This plate holds the servo that tilts a robot's camera. It stands upright as one end of a small frame that pans with the head.

Take the tilt axis as datum, x up and y toward the servo's long end.
- The servo's case, 20 x 40 mm, is centred at y = 10 and passes through. Its ears are 19 mm wide and end at y = 37, with M3 screws at (±5, -14) and (±5, 34). A 2.6 mm lead leaves the short end.
- Two frame side plates, above and below, have outer faces at x = ±20 and M3 threads at (±16.75, ±15.5).
- A 7 mm cable conduit runs along the lower edge between the frame's screws, against the plate's back, with its axis at x = -19, and needs a cable tie 2.5 mm wide at y = -7.

The servo stalls at 2 N m. Rain reaches the plate. Quantity: 100 a year.

All the interfaces lie in one plane, so this is a flat plate: 3 mm 6061, laser-cut, with the servo's holes tapped. At stall each ear screw carries 2 / (4 x 0.0245) = 20 N, which 3 mm of M3 thread holds easily.

The plate is 40 mm wide where the frame's side plates meet it, so its edges end flush with their outer faces. Past them only the 19 mm ears need support, and from y = 19.75 it tapers to a 27 mm tail that ends at y = 39. The moving head needn't carry the rest.

The window is 20.5 x 41 mm. A 4 mm notch at its short end lets the case go in with the lead laid along it, and the ear then covers the notch.

One 3.4 mm hole at (-14.3, -7) takes the tie, which loops round the lower edge and the conduit.

The part in CadQuery (millimetres):

```python
"""Tilt servo plate."""

import cadquery as cq

SIDES = (-1, 1)
M3 = 3
M3_CLEAR = 3.4
SERVO_L = 40
SERVO_W = 20
SERVO_NEAR = 10
EAR_PITCH = 48
EAR_ROW = 10
SERVO_MID = SERVO_L / 2 - SERVO_NEAR
EAR_HOLES = [(x * EAR_ROW / 2, SERVO_MID + y * EAR_PITCH / 2) for x in SIDES for y in SIDES]
SERVO_PLAY, SERVO_END_PLAY, WINDOW_RELIEF = 0.25, 0.5, 1
LEAD_NOTCH = 4  # the lead passes it, laid flat on the case; the ear covers it
TILT = dict(width=40, tail=27, lug_y=15.5)
SERVO_PLATE_T, SERVO_PLATE_FRONT, SERVO_PLATE_REAR = 3, 19, 39
LUG = 6.5
TIE_Y, TIE_DROP = -7, 15.5  # cable tie under the tilt servo
TIE_HOLE = (1.2 - TIE_DROP, TIE_Y)


def servo_window(t):
    window = (
        cq.Workplane("XY")
        .center(0, SERVO_MID)
        .rect(SERVO_W + 2 * SERVO_PLAY, SERVO_L + 2 * SERVO_END_PLAY)
        .extrude(-t)
        .edges("|Z")
        .fillet(WINDOW_RELIEF)
    )
    notch = (
        cq.Workplane("XY")
        .center(0, -SERVO_NEAR)
        .rect(LEAD_NOTCH, 2 * LEAD_NOTCH)
        .extrude(-t)
        .edges("|Z")
        .fillet(1.5)
    )
    return window.union(notch)


def servo_plate(frame, t):
    half, shoulder, tail = frame["width"] / 2, frame["lug_y"] + LUG / 2, frame["tail"] / 2
    side = [(half, -SERVO_PLATE_FRONT), (half, shoulder + 1), (tail, shoulder + 7), (tail, SERVO_PLATE_REAR)]
    return (
        cq.Workplane("XY")
        .polyline(side + [(-x, y) for x, y in side[::-1]])
        .close()
        .extrude(-t)
        .edges("|Z")
        .fillet(2)
        .cut(servo_window(t))
        .faces(">Z")
        .workplane(origin=(0, 0, 0))
        .rarray(frame["width"] - LUG, 2 * frame["lug_y"], 2, 2)
        .hole(M3_CLEAR)
        .pushPoints(EAR_HOLES)
        .hole(M3)
    )


plate = (
    servo_plate(TILT, SERVO_PLATE_T)
    .faces(">Z")
    .workplane(origin=(0, 0, 0))
    .pushPoints([TIE_HOLE])
    .hole(M3_CLEAR)
)

result = plate
```
